- Hollow rotor shaft of a robot joint motor: up to 3,600 rpm, 3.8 N m peak, about 210 N thrust from the gear's cam.
- Datum: rear face of the front bearing; plus is toward the gear.
- A 22 mm cable tube stands inside, along the whole length.
- Front bearing, bore 30, 0 to 7; held both ways, it takes the thrust. A 30 mm lip seal runs at 8.8 to 12.8.
- Cam: bore 28 H6, 16 to 37, with a flat 0.5 deep from 31.5 on.
- Magnet ring: bore 32, -38 to -8, bonded, fitted from behind.
- Rear bearing, bore 30, -51 to -44.
- Brake hub: bore 28, -63 to -51, with a 0.5 flat from -63 to -55.5 only; 2 N m.
- Encoder disc: bore 28, stops on the shaft's end at -84.5; its set screw sits 4 mm from that end.
- Quantity: 3,000 a year.

Everything threads on from one end or the other, so the diameters step down from a 33 collar between 0 and -8. The front bearing stops against it, with a retaining ring in a groove on its other side. The magnets stop on its back. Behind them the shaft drops from 31.96 to 30.01 for the rear bearing and to 27.96 for brake hub and encoder disc.

The bore is 23, 0.5 mm clear of the tube all round. At the cam this leaves a 2.5 mm wall, and 3.8 N m makes under 2 MPa of shear there, so C45 needs no hardening for strength. The seal needs it, though: its lip runs at 5.7 m/s and would wear a groove in soft C45; above 4 m/s a track needs about 55 HRC. So the track from 8.8 to 12.8 is induction hardened to 55 HRC, at least 0.3 mm deep after grinding, and ground without spiral marks. The seats for bearings and cam are ground after the hardening, as its heat can warp the 3.5 mm wall.

The cam's seat is ground to 28.03 h5. With the H6 bore, every pair has 0.008 to 0.030 mm of interference, which resists the thrust. A flat takes the torque. A second flat at the tail serves the brake hub and the encoder's set screw, and a groove holds the hub.

The model, in FreeCAD:

```python
"""Motor shaft 32. z = 0 is the drive's mounting face; the brief's datum, the rear face of the front bearing, lies at z = -27."""

import FreeCAD as App
import Part
from FreeCAD import Vector

PLAY = 0.04  # off the diameter of every spigot
TIGHT = 0.01  # on the diameter of a ball bearing's journal and seat
CAM_PRESS = 0.03  # on the seat of a pressed cam; the seat is ground to h5 and the cam's bore is H6, so that every pair is tight


class Cartridge:
    """One size of joint drive. z runs from the mounting face toward the output; the motor lies below it."""

    def __init__(self, ring, ball, shaft_seal, tube_seal, stator, brake_long):
        self.ring = ring  # rigid ring: diameter, width, pilot
        self.ball = ball
        self.shaft_seal = shaft_seal
        self.tube_seal = tube_seal  # keeps the grease out of the hollow motor shaft
        self.stator = stator  # bore, diameter, length
        self.brake_long = brake_long

    ring_back = property(lambda s: RING_SEAT - s.ring[1])
    front_ball = property(lambda s: s.ring_back - RING_SEAT - s.shaft_seal[2] - LIP - s.ball[2])
    adapter_nose = property(lambda s: s.front_ball - LIP)
    stator_at = property(lambda s: s.adapter_nose - RUNNING_GAP - s.stator[2])
    rear_ball = property(lambda s: s.stator_at - RUNNING_GAP - s.ball[2])
    housing_back = property(lambda s: s.rear_ball - WAVE_ROOM - 1)
    brake_disc = property(lambda s: s.housing_back - 6)
    brake_hub_end = property(lambda s: s.brake_disc - SPLINE_LONG / 2)
    brake_back = property(lambda s: s.housing_back - s.brake_long)
    shaft_end = property(lambda s: s.brake_back - 8.5)
    tube = property(lambda s: s.tube_seal[0])
    shaft_tail = property(lambda s: s.tube_seal[1])


RING_SEAT = 3
LIP = 2
RUNNING_GAP = 2
CAM_HUB_END = 10
CAM_FLAT_AT = 4
SHAFT_FLAT = 0.5
SPLINE_LONG = 6
RING_GROOVE = (0.7, 0.4)
WAVE_ROOM = 2
S32 = Cartridge(ring=(110, 14, 90), ball=(30, 42, 7), shaft_seal=(30, 40, 4), tube_seal=(22, 28, 4), stator=(49, 76, 38), brake_long=22)


def turned(profile):
    """Revolves a profile of (diameter, z) or (diameter, z, chamfer) about the z axis."""
    points, path = [Vector(p[0] / 2, 0, p[1]) for p in profile], []
    for k, (point, given) in enumerate(zip(points, profile)):
        beside = points[k - 1], points[(k + 1) % len(points)]
        path += [point + (other - point).normalize() * given[2] for other in beside] if len(given) > 2 else [point]
    face = Part.Face(Part.makePolygon(path + path[:1]))
    return face.revolve(Vector(0, 0, 0), Vector(0, 0, 1), 360)


def flat_on(d, z0, z1):
    """The flat on the +x side of a shaft."""
    return Part.makeBox(2, d, z1 - z0, Vector(d / 2 - SHAFT_FLAT, -d / 2, z0))


def ring_grooves(s):
    """For retaining rings: ahead of the front bearing's inner ring, and behind the brake hub."""
    wide, deep = RING_GROOVE
    return ((s.ball[0], s.ball[0] - 2 * deep, s.front_ball + s.ball[2]),
            (s.shaft_tail, s.shaft_tail - 2 * deep, s.brake_hub_end - wide))


def grooved(groove):
    seat, root, z = groove
    return ring(root, 2 * seat - root, z, z + RING_GROOVE[0])


def ring(inside, outside, z0, z1):
    return turned([(inside, z0), (outside, z0), (outside, z1), (inside, z1)])


s = S32

d, tail, bore, floor = s.ball[0], s.shaft_tail - PLAY, s.tube + 1, s.rear_ball + s.ball[2]
collar, cam_seat = s.adapter_nose - RUNNING_GAP - 4, s.shaft_tail + CAM_PRESS
# the seal's track, from z = -18.2 to -14.2, is induction hardened to 55 HRC and ground without spiral marks
shaft = turned([(bore, s.shaft_end, 0.3), (tail, s.shaft_end, 0.3), (tail, s.rear_ball), (d + TIGHT, s.rear_ball, 0.3), (d + TIGHT, floor),
                (d + 2 - PLAY, floor, 0.3), (d + 2 - PLAY, collar), (d + 3, collar), (d + 3, s.front_ball), (d + TIGHT, s.front_ball),
                (d + TIGHT, s.ring_back, 0.2), (cam_seat, s.ring_back), (cam_seat, CAM_HUB_END, 0.3), (bore, CAM_HUB_END, 0.3)])
for groove in ring_grooves(s):
    shaft = shaft.cut(grooved(groove))
shaft = shaft.cut(flat_on(s.shaft_tail, CAM_FLAT_AT, CAM_HUB_END))
shaft = shaft.cut(flat_on(s.shaft_tail, s.shaft_end, s.housing_back - 1))

result = shaft.removeSplitter()
Part.show(result)
```
